- The gap to fill lies between a welded frame's end rail and the folded end wall of a robot's lower body, both aluminium. It is 1.5 mm nominal, but varies from 0.5 to 2.5 from one robot to the next.
- Datum: the rail's middle and its lower edge; (across, up) in mm. The rail's face is 312 × 50.
- These pass through the gap:
  - 8 mm screw shoulders at (±80, 11), which must seat on the rail itself
  - 12 mm springs at (±52, 11)
  - M8 switches at (±108, 11)
  - M5 screws at (±121.3, 11) and (±121.3, 32), which pull wall and rail together
  - M18 sensors at (±140, 25)
- Load: a bumper's buffer can press the wall towards the rail with 4.3 kN over 48 × 24 mm.
- Damp, bedded in sealant.
- Two per robot, 400 a year.

Without a solid filling, the M5 screws would bend the thin wall inward until it met the rail. Machining each frame to suit its body would cost a setting. A flat plate picked by thickness costs almost nothing, so the same outline is laser-cut from sheets of 0.5 to 2.5 mm; the nominal one is 1.5.

The 5052 sheet matches the aluminium on both sides. The buffer's 4.3 kN over 1152 mm² is 3.7 MPa, far below its yield.

The plate covers the rail's whole 312 × 50 mm face, so the wall is backed wherever it is pressed. Its holes never locate anything. They leave 0.75 mm round the M5 screws and sensors, 1 mm round the shoulders and switches, and 1.5 mm round the springs, which move. The shoulders thus reach the rail whatever thickness is picked. The corners are rounded to 3 mm.

The model, in build123d:

```python
"""Rail shim. Picked from sheet of 0.5 to 2.5 to fill the gap between the welded frame and the lower body's end wall.

x runs across from the rail's middle, and y is the height above the ground: the rail's lower edge lies at y = 334.
"""

from build123d import *

FOOT_HALF = 114
BUSH_FLANGE = 1
PIVOT_BLOCK_Y = FOOT_HALF + 0.3 + BUSH_FLANGE
PIVOT_BLOCK_T = 12
PIVOT_SCREW_Z = (345, 366)
SPRING_D = 12
PLATE_TOP = 334
RAIL_HALF = 156
RAIL_TOP = 384
RAIL_SHIM = 1.5
SENSOR_Z = 359
SONAR_Y = 140
SWITCH_Y, SWITCH_Z = 108, 345
BUMPER_SCREWS = [(-80, SWITCH_Z), (80, SWITCH_Z)]
BUMPER_SPRINGS = [(-52, SWITCH_Z), (52, SWITCH_Z)]
PIVOT_SCREWS = [(s * (PIVOT_BLOCK_Y + PIVOT_BLOCK_T / 2), z) for s in (-1, 1) for z in PIVOT_SCREW_Z]


def outline(points, plane=Plane.XY):
    """A face through corners (u, v) or (u, v, radius)."""
    with BuildSketch() as shape:
        Polygon(*[p[:2] for p in points], align=None)
        for u, v, radius in (p for p in points if len(p) == 3 and p[2]):
            fillet(shape.vertices().sort_by_distance((u, v, 0))[0], radius)
    face = shape.face()
    return plane * (face if face.normal_at().Z > 0 else -face)


def top(z):
    return Plane.XY.offset(z)


def drill(plane, spots, d, depth):
    """Holes into the plane's face; a negative depth goes along its normal."""
    with Locations(plane), Locations(*[(u, v, -depth / 2) for u, v in spots]):
        Cylinder(d / 2, abs(depth), mode=Mode.SUBTRACT)


def both(half):
    return -half, half


def slab(x, y, z, radius, mode=Mode.ADD):
    """A block with its upright edges rounded."""
    extrude(outline([(x[0], y[0], radius), (x[1], y[0], radius), (x[1], y[1], radius), (x[0], y[1], radius)], top(z[0])), z[1] - z[0], mode=mode)


END_WALL_HOLES = [(BUMPER_SCREWS, 10), (PIVOT_SCREWS, 6.5), (BUMPER_SPRINGS, SPRING_D + 3), ([(y, SWITCH_Z) for y in both(SWITCH_Y)], 10),
                  ([(y, SENSOR_Z) for y in both(SONAR_Y)], 19.5)]

with BuildPart() as shim:
    slab(both(RAIL_HALF), (PLATE_TOP, RAIL_TOP), (0, RAIL_SHIM), 3)
    for spots, d in END_WALL_HOLES:
        drill(top(RAIL_SHIM), spots, d, RAIL_SHIM)

result = shim.part
```
